A fifth wheel hitch stands on two rails that lie across a pickup's bed. Design the rail.

- The underside, the datum for heights, rests on two saddle floors centred 283.5 mm either side of the rail's middle. Each saddle is 158.75 mm long and 65 mm wide inside, with cheeks 42.5 mm high.
- 15.9 mm saddle pins cross it 27 mm up, at 226.35 and 340.65 mm either side of the middle. The saddles' spacing varies by ±3 mm, yet the rail must be located lengthways.
- The hitch's feet stand 63.5 mm up. Its tabs need 44 x 14 mm slots in pairs 254, 520.7 and 736.6 mm apart, and its 12.7 mm pins cross 50 mm up.
- In an emergency stop each of two tabs, in any pair, brings 23.4 kN down and 13.9 kN forward on the front rail, and 9.5 kN up and 13.9 kN forward on the rear one. Both rails are alike.
- Open bed: rain and road salt. One person lifts it: 12 kg at most.
- 4,000 a year.

The feet's height and the saddle's width point to stock 63.5 mm square tube. S355 with a 6.35 mm wall gives a rail of about 9.7 kg at 939.8 mm long.

The worst case is the inner slot pair: 23.4 kN × 156.5 mm = 3.66 kN·m. At the slot that is about 235 MPa, and an estimated 320 MPa with the forward push, against a yield of 355 MPa. The rear rail's lift is under half the front one's load, and its hitch pins bear on their holes at only about 59 MPa.

The tube is sawn, its slots are milled with 3.2 mm corners, and the cross holes are drilled or milled through both walls. The hitch pin holes are 13.5 mm and the saddle pin holes 16.7 mm, which leaves room for powder coat.

Of the four saddle pins' holes, only the inner one at one end is round, and it locates the rail. Its partner at the other end is a 32 mm obround, which allows ±7.7 mm. Both outer pins have 46 mm obrounds. A further round hole and a 32 mm obround lie 438 mm from the middle. The open ends drain.

CAD program (CadQuery, mm):

```python
"""Base rail."""

import cadquery as cq

INCH = 25.4
SLOT_SPANS = (10 * INCH, 20.5 * INCH, 29 * INCH)
SLOT_L, SLOT_W = 44, 14
SLOT_R = 3.2  # the cutter's corners
HITCH_HOLE_Z = 50
HALF_INCH_HOLE = 13.5
PUCK_Y = 567  # between the saddles' centres
TUBE, WALL, TUBE_R = 2.5 * INCH, 0.25 * INCH, 9.5
RAIL_L = 37 * INCH
END_HOLE_X = 438
SHORT_OBROUND = 32
LONG_OBROUND, LONG_OBROUND_X = 46, 337.5
PIN_PITCH, PIN_Z, PIN_HOLE = 4.5 * INCH, 27, 21 / 32 * INCH
SLOT_XS = sorted(side * span / 2 for span in SLOT_SPANS for side in (-1, 1))
INNER_PIN_X = (PUCK_Y - PIN_PITCH) / 2
RAIL_HOLES = (-END_HOLE_X, -INNER_PIN_X)
RAIL_OBROUNDS = ((-LONG_OBROUND_X, LONG_OBROUND), (INNER_PIN_X, SHORT_OBROUND),
                 (LONG_OBROUND_X, LONG_OBROUND), (END_HOLE_X, SHORT_OBROUND))


def square_tube(length):
    """Stock tube along x, lying on z = 0."""
    middle = cq.Workplane("XY", origin=(0, 0, TUBE / 2))
    bore = TUBE - 2 * WALL
    outside = middle.box(length, TUBE, TUBE).edges("|X").fillet(TUBE_R)
    inside = middle.box(length, bore, bore).edges("|X").fillet(TUBE_R - WALL)
    return outside.cut(inside)


slots = (
    cq.Workplane("XY", origin=(0, 0, TUBE))
    .pushPoints([(x, 0) for x in SLOT_XS])
    .rect(SLOT_L, SLOT_W)
    .extrude(-WALL)
    .edges("|Z")
    .fillet(SLOT_R)
)

side_holes = (
    cq.Workplane("XZ")
    .pushPoints([(x, HITCH_HOLE_Z) for x in SLOT_XS])
    .circle(HALF_INCH_HOLE / 2)
    .pushPoints([(x, PIN_Z) for x in RAIL_HOLES])
    .circle(PIN_HOLE / 2)
)
for x, length in RAIL_OBROUNDS:  # they take up the error in the saddles' spacing
    side_holes = side_holes.pushPoints([(x, PIN_Z)]).slot2D(length, PIN_HOLE)
side_holes = side_holes.extrude(TUBE, both=True)

result = square_tube(RAIL_L).cut(slots).cut(side_holes)
```
